The condenser of our bench chiller draws in room air at the front, and its first row of tubes meets the dust. Design the fins for that row. The user brushes them every month from the front, so a brush must get in between them. A denser fin block behind does most of the work; this row's share is about 90 W of 550 W.

Measure from the middle of the air duct, on the axis of the row:

- Six upright copper tubes at 25 mm pitch, the first 56.25 mm to the left and the last 68.75 mm to the right. They are pushed in loose, then expanded to 7.94 mm.
- Duct 160 mm wide; its front edge is 16.8 mm before the axis.
- The next fin block begins 11 mm behind the axis.
- Plates close the row above and below, 246.2 mm apart, and the fins fill that height.

Air is at 10 to 35 °C. We need 1,000 sets a year.

Brushing decides the pitch. I use 42 level fins at 6 mm, which leaves 5.8 mm between them. They give 42 × 2 × (159 × 21.5 - 6 × 49) mm² ≈ 0.26 m²; whether that sheds 90 W is to be tested.

The fins are pressed from 0.2 mm aluminium 3003, which conducts well and forms easily. Each is 159 mm wide, half a millimetre clear of the duct on either side, and 21.5 mm deep, which stops just short of the block behind.

Flanges at both ends of the fins stand on the next fin and set the pitch, so the stack needs no spacers. Collars round the tubes could not do this: the metal from a 7.9 mm hole makes a collar only about 7.9 / 4 ≈ 2 mm high at full thickness. The holes are therefore plain. At 7.9 mm they grip the expanded tubes by 0.04 mm. The price is that each fin touches its tubes only along a 0.2 mm edge.

The part in FreeCAD (millimetres):

```python
"""Fin pack. Origin: middle of the duct's width, 32.85 mm before the row's axis, underside of the lowest fin; y points to the back."""

import math
import FreeCAD as App
import Part
from FreeCAD import Vector

FIN_T, FIN_SPAN, FINS = 0.2, 246, 42
FIN_W = 159
FIN_Y = 54.5
FIN_HOLE = 7.9
COARSE_D = 21.5
TUBE_PITCH = 25
TUBE_Y = FIN_Y - TUBE_PITCH * math.sin(math.radians(60))
TUBES = [((k - 2.25) * TUBE_PITCH, TUBE_Y) for k in range(6)]

pitch = FIN_SPAN / (FINS - 1)
height = FIN_SPAN + FIN_T

pack = Part.makeBox(FIN_W, COARSE_D, height, Vector(-FIN_W / 2, TUBE_Y - COARSE_D / 2, 0))
holes = [Part.makeCylinder(FIN_HOLE / 2, height + 2, Vector(x, y, -1)) for x, y in TUBES]

# each fin's end flanges set the pitch
gap = Part.makeBox(FIN_W - 2 * FIN_T, 2 * COARSE_D, pitch - FIN_T,
                   Vector(-FIN_W / 2 + FIN_T, TUBE_Y - COARSE_D, FIN_T))
gaps = [gap.translated(Vector(0, 0, k * pitch)) for k in range(FINS - 1)]

result = pack.cut(holes).cut(gaps)
Part.show(result)
```
